Please design the end flange for a DN100 vacuum bellows, 1,200 a year. Sizes are from the sealing face.

It follows ISO 1609: 130 mm across, 12 mm thick. The front has a recess 102 mm across and 4.5 mm deep for a centring ring, and a flat face outside it for the O-ring, Ra 0.8. Claws hook into a back groove from 115 to 125 mm across, 2 mm deep. A 3 mm retaining wire sits half sunk in the rim, 5 mm behind the face.

From the back it takes a thin stainless tube, 107.9 mm h8 outside and 104.6 mm inside, with a 0.5 mm chamfer round the outside of its end, cut to suit the depth you choose. The joint must be leak-tight, trap no gas towards the vacuum, and carry a pull of 330 N. The line's bore is 100 mm and may not be narrowed. It is baked at 150 °C. Our lathes can't cut grooves in a face.

The standard settles the outside, so my choices are the joint to the tube and how to keep the sealing face flat beside it. I use 304L, which welds without losing its corrosion resistance and bakes clean.

The tube drops into a 108 mm socket whose floor is 7.5 mm behind the face. That gives a 4.5 mm lap to hold it square, and leaves a land 3 mm thick in front, so the weld stays clear of the recess. One ring weld from the bore seals it, and the gap behind opens to the air. The land's bore is 100 mm, so the weld sits in the step up to the tube's 104.6 mm.

Forging dies don't pay for 1,200, so it is turned from hollow bar, with recess and sealing face in one chucking. The claw groove is milled, with 0.5 mm corners. Edges are broken by 0.3 mm.

CAD program (FreeCAD, mm):

```python
"""Flange. Sealing face on z = 0, back face up."""

import math

import FreeCAD as App
import Part
from FreeCAD import Vector

BREAK = 0.3  # broken edges
CORNER_R = 0.4  # turned inside corners
FLANGE_D, FLANGE_T = 130, 12
RECESS_D, RECESS_DEPTH = 102, 4.5  # takes the ISO 100 centring ring
FLANGE_BORE = 100  # the tube is welded to the back of this land
CLAW_INNER_D, CLAW_OUTER_D, CLAW_DEPTH, CLAW_R = 115, 125, 2, 0.5  # groove for ISO-K claw clamps
WIRE_R, WIRE_Z = 1.5, 5  # rim groove for the retaining wire of a rotatable ISO-F bolt ring
SOCKET_D = 108  # takes the tube
SEAT_Z = 7.5  # floor of the socket: the weld stays clear of the recess, and its pull hardly dishes the face


def lines(*points):
    """Edges through (x, z) points."""
    return Part.makePolygon([Vector(x, 0, z) for x, z in points]).Edges


def arc(x, z, r, start, end):
    """Edge around (x, z), between two angles in degrees."""
    points = []
    for angle in (start, (start + end) / 2, end):
        a = math.radians(angle)
        points.append(Vector(x + r * math.cos(a), 0, z + r * math.sin(a)))
    return [Part.Arc(*points).toShape()]


bore, recess, socket, rim = FLANGE_BORE / 2, RECESS_D / 2, SOCKET_D / 2, FLANGE_D / 2
claw_inner, claw_outer, claw_z = CLAW_INNER_D / 2, CLAW_OUTER_D / 2, FLANGE_T - CLAW_DEPTH

# the rim groove's broken edges start this far round the groove
wire_break = BREAK / WIRE_R
wire_x = rim - WIRE_R * math.sin(wire_break)
wire_dz = WIRE_R * math.cos(wire_break)

# half section, counterclockwise from the sealing face
section = lines(
    (recess + BREAK, 0),
    (rim - BREAK, 0),
    (rim, BREAK),
    (rim, WIRE_Z - WIRE_R - BREAK),
    (wire_x, WIRE_Z - wire_dz),
)
# rim groove
section += arc(rim, WIRE_Z, WIRE_R, 270 - math.degrees(wire_break), 90 + math.degrees(wire_break))
section += lines(
    (wire_x, WIRE_Z + wire_dz),
    (rim, WIRE_Z + WIRE_R + BREAK),
    (rim, FLANGE_T - BREAK),
    (rim - BREAK, FLANGE_T),
    (claw_outer + BREAK, FLANGE_T),
    (claw_outer, FLANGE_T - BREAK),
    (claw_outer, claw_z + CLAW_R),
)
# claw groove
section += arc(claw_outer - CLAW_R, claw_z + CLAW_R, CLAW_R, 360, 270)
section += lines((claw_outer - CLAW_R, claw_z), (claw_inner + CLAW_R, claw_z))
section += arc(claw_inner + CLAW_R, claw_z + CLAW_R, CLAW_R, 270, 180)
section += lines(
    (claw_inner, claw_z + CLAW_R),
    (claw_inner, FLANGE_T - BREAK),
    (claw_inner - BREAK, FLANGE_T),
    (socket + BREAK, FLANGE_T),
    (socket, FLANGE_T - BREAK),
    (socket, SEAT_Z + CORNER_R),
)
# socket and centring recess, with the land between them
section += arc(socket - CORNER_R, SEAT_Z + CORNER_R, CORNER_R, 360, 270)
section += lines(
    (socket - CORNER_R, SEAT_Z),
    (bore + BREAK, SEAT_Z),
    (bore, SEAT_Z - BREAK),
    (bore, RECESS_DEPTH + BREAK),
    (bore + BREAK, RECESS_DEPTH),
    (recess - CORNER_R, RECESS_DEPTH),
)
section += arc(recess - CORNER_R, RECESS_DEPTH - CORNER_R, CORNER_R, 90, 0)
section += lines((recess, RECESS_DEPTH - CORNER_R), (recess, BREAK), (recess + BREAK, 0))

flange = Part.Face(Part.Wire(section)).revolve(Vector(0, 0, 0), Vector(0, 0, 1), 360)

result = flange
Part.show(result)
```
